- Closes the rear half of a junction box on a welding robot and carries the welding lead's terminal.
- Datum: the terminal's axis; x forward, z up, in mm.
- Terminal: M20 × 1.5 bush, held by its collar and a nut.
- Box opening: x −45 to 102, z −20 to 29, with a rubber gasket round it. M4 threads at x −27, 26 and 100, each at z −25 and 36.
- The box ends at x −50. The next lid begins at x 110.
- A clip for the lead is held by two M4 screws from outside, at x 60 and 76, z 24. The lead runs forward from the terminal at z 0, its middle 20 mm outside the lid, and may be tugged with 150 N.
- A spare lead hole for a standard 16 mm plug is wanted at x −34, z 4.
- Spatter and dust outside. Yearly need: 600.

This is a flat cover with holes, so a laser cuts it complete from 2 mm DC01 sheet. Steel stands up to spatter better than plastic. Tumbling takes off the burr, and paint protects it.

The lid measures 158 × 73 mm. It ends flush with the box at the rear and leaves a 2 mm gap to the next lid. Six 4.5 mm holes take the M4 screws that press it on the gasket.

The terminal's hole is 20.5 mm, a free fit for the M20 bush. The clip's screws can't be tapped into the lid: 2 mm holds fewer than three turns of M4. Two 5.4 mm holes take clinch nuts instead, pressed in from the inside, so the clip can be fitted with the box closed. The lead runs 24 mm below these screws, which stand 16 mm apart. A tug of 150 N along it loads each with 75 N lengthwise and 150 × 24 / 16 = 225 N up or down, together about 240 N. Since the lead also stands 20 mm off the lid, up to 150 × 20 / 16 = 190 N pulls on one of them. An M4 screw bears over 2 kN, and the pull draws the nut against the sheet.

The model, in FreeCAD:

```python
"""Terminal lid, lying with its outer face up: x is forward, and y is the brief's z. The terminal's axis is at x -138, y 193."""

import FreeCAD as App
import Part
from FreeCAD import Vector

UP = Vector(0, 0, 1)
CLEARANCE = {3: 3.4, 4: 4.5, 5: 5.5, 6: 6.6, 8: 9, 10: 11, 12: 13.5, 16: 18}


def oblong(w, h, r, u, v, thick):
    box = Part.makeBox(w, h, thick, Vector(u - w / 2, v - h / 2, 0))
    corners = [e for e in box.Edges if e.BoundBox.ZLength > thick / 2]
    return box.makeFillet(r, corners)


def bores(points, d, depth):
    """Plain holes, for sheet and for bought parts."""
    return [Part.makeCylinder(d / 2, depth + 2, p - UP, UP) for p in points]


CAP_HOLE = 16

LID_THICK = 2
TERMINAL_LID = oblong(158, 73, 3, -109, 199, LID_THICK)
TERMINAL_LID_SCREWS = [Vector(x, y, 0) for x in (-165, -112, -38) for y in (168, 229)]
TERMINAL_AT, TERMINAL_HOLE = Vector(-138, 193, 0), 20.5
LID_PLUG_AT = Vector(-172, 197, 0)
CLIP_NUTS, CLINCH_HOLE = [Vector(x, 217, 0) for x in (-78, -62)], 5.4

holes = (
    bores(TERMINAL_LID_SCREWS, CLEARANCE[4], LID_THICK)
    + bores([TERMINAL_AT], TERMINAL_HOLE, LID_THICK)
    + bores([LID_PLUG_AT], CAP_HOLE, LID_THICK)
    + bores(CLIP_NUTS, CLINCH_HOLE, LID_THICK)
)

result = TERMINAL_LID.cut(holes)
Part.show(result)
```
